Each of a robotic mower's two casters hangs on an upright pin that turns with it and drops 5 mm when the mower is lifted, so that a Hall sensor overhead notices; 4,000 pins a year. Heights count from the top of the caster's fork, a 3.42 mm sheet with a 10.1 mm hole: two plastic bushes of 10 mm bore lie between 8 and 38 mm, a coil spring of 13.9 mm inside diameter fills the space from the fork to the lower bush, and a plastic wall closes the room at 50 mm with the sensor behind it. Wet grit reaches the lower end, and the worst knock is 60 N sideways at the wheel's axle, 53 mm below the fork's top.

This pin is axle, slide and sensor target at once. I turn it from 303 stainless, since rust would make it stick in its bushes.

The journal is 9.96 mm. Below it a collar, 13.5 mm across and 8 mm high, carries the caster's load into the lower bush and keeps the spring centred. A groove 43 mm up takes a circlip, which meets the upper bush after 5 mm of drop.

A 10 mm spigot centres the fork. It is 2.9 mm long, shorter than the sheet is thick, so an M6 screw and washer clamp the sheet and not the spigot. The top has a pocket for a 6 × 6 mm magnet and ends at 49 mm, just under the wall.

The knock bends the pin most at the lower bush, where the M6 thread hollows it: 60 × 61 / 85 = 43 MPa, far below yield.

CAD program (build123d, mm):

```python
"""Stem, upright on its own axis; z = 0 is the lawn, 97 mm below the fork's top."""

import math
from build123d import *

CASTER_DROP = 5
SLIP = 0.04
STEM_D, STEM_SPIGOT_D, STEM_COLLAR_D, STEM_BEARING_ZS, STEM_TOP_Z = 10, 10, 13.5, (106, 126), 146
STEM_BUSH, STEM_MAGNET = (STEM_D, 12, 9, 16, 1), (6, 6)  # the stem slides in plastic bushes in its bearings: bore, outside, length, flange, its thickness
FORK_T = 3.42
FORK_TOP_Z = 97


def slope(degrees):
    return math.tan(math.radians(degrees))


def rounded(corners, inset=0.0, least=1.0):
    """The face inside corners (x, y, radius) that run anticlockwise, moved in by inset; no round corner gets tighter than least."""
    ends = []
    for k, (x, y, *radius) in enumerate(corners):
        here = Vector(x, y)
        come, go = (here - Vector(*corners[k - 1][:2])).normalized(), (Vector(*corners[(k + 1) % len(corners)][:2]) - here).normalized()
        turn = math.atan2(come.cross(go).Z, come.dot(go))
        left, inward = math.copysign(1, turn), Vector(-come.Y - go.Y, come.X + go.X)
        here += inward * (inset / (1 + come.dot(go)))
        r = max(radius[0] - left * inset, least) if radius and radius[0] else 0
        reach = r * math.tan(abs(turn) / 2)
        ends.append((here - come * reach, here + inward.normalized() * (left * r * (1 / math.cos(turn / 2) - 1)), here + go * reach, r))
    edges = []
    for k, (start, middle, end, r) in enumerate(ends):
        edges += [Edge.make_three_point_arc(start, middle, end)] if r else []
        edges.append(Edge.make_line(end, ends[(k + 1) % len(ends)][0]))
    return Face(Wire(edges))


def revolved(section, inset=0.0):
    """A section (radius, z) turned about Z."""
    with BuildPart() as body:
        with BuildSketch(Plane.XZ):
            add(rounded(section, inset))
            Rectangle(1000, 1000, align=(Align.MAX, Align.CENTER), mode=Mode.SUBTRACT)
        revolve(axis=Axis.Z)
    return body.part


def peg(x, y, root, tip, d, draft=1.0):
    """An upright boss or core pin, d across at its tip and wider toward its root."""
    on = Plane((x, y, root), x_dir=(1, 0, 0), z_dir=(0, 0, math.copysign(1, tip - root)))
    length = abs(tip - root)
    return Solid.make_cone(d / 2 + length * slope(draft), d / 2, length, on) if draft else Solid.make_cylinder(d / 2, length, on)


def pin(x, y, z0, z1, d):
    return peg(x, y, z0, z1, d, 0)


def ring(inside, outside, z0, z1):
    return revolved([(inside / 2, z0), (outside / 2, z0), (outside / 2, z1), (inside / 2, z1)])


def tapped(d, drill, thread, depth, face):
    """A blind threaded hole down from a face, with the drill's point."""
    return revolved([(0, face - depth - 0.3 * drill), (drill / 2, face - depth), (drill / 2, face - thread), (d / 2, face - thread), (d / 2, face), (0, face)])


STEM_SEAT_Z, STEM_CLIP_Z = STEM_BEARING_ZS[0] - STEM_BUSH[4], STEM_BEARING_ZS[1] + 8 + STEM_BUSH[4] + CASTER_DROP
STEM_GROOVE_D = 9.6
STEM_TAP, STEM_DRILL = 16, 19.5  # depths of its M6 hole

foot, seat, r = FORK_TOP_Z - FORK_T + 0.5, STEM_SEAT_Z, (STEM_D - SLIP) / 2
with BuildPart() as stem:
    add(revolved([(0, foot), (STEM_SPIGOT_D / 2 - 0.5, foot), (STEM_SPIGOT_D / 2, foot + 0.5), (STEM_SPIGOT_D / 2, FORK_TOP_Z), (STEM_COLLAR_D / 2, FORK_TOP_Z), (STEM_COLLAR_D / 2, seat),
                  (r, seat), (r, STEM_TOP_Z - 0.8), (r - 0.8, STEM_TOP_Z), (0, STEM_TOP_Z)]))
    add(ring(STEM_GROOVE_D, STEM_D + 2, STEM_CLIP_Z, STEM_CLIP_Z + 1.1), mode=Mode.SUBTRACT)  # DIN 471 10 x 1
    add(Rot(180, 0, 0) * tapped(6, 5, STEM_TAP, STEM_DRILL, -foot), mode=Mode.SUBTRACT)
    add(pin(0, 0, STEM_TOP_Z - STEM_MAGNET[1], STEM_TOP_Z, STEM_MAGNET[0] + 0.1), mode=Mode.SUBTRACT)  # the lift sensor's magnet

result = stem.part
```
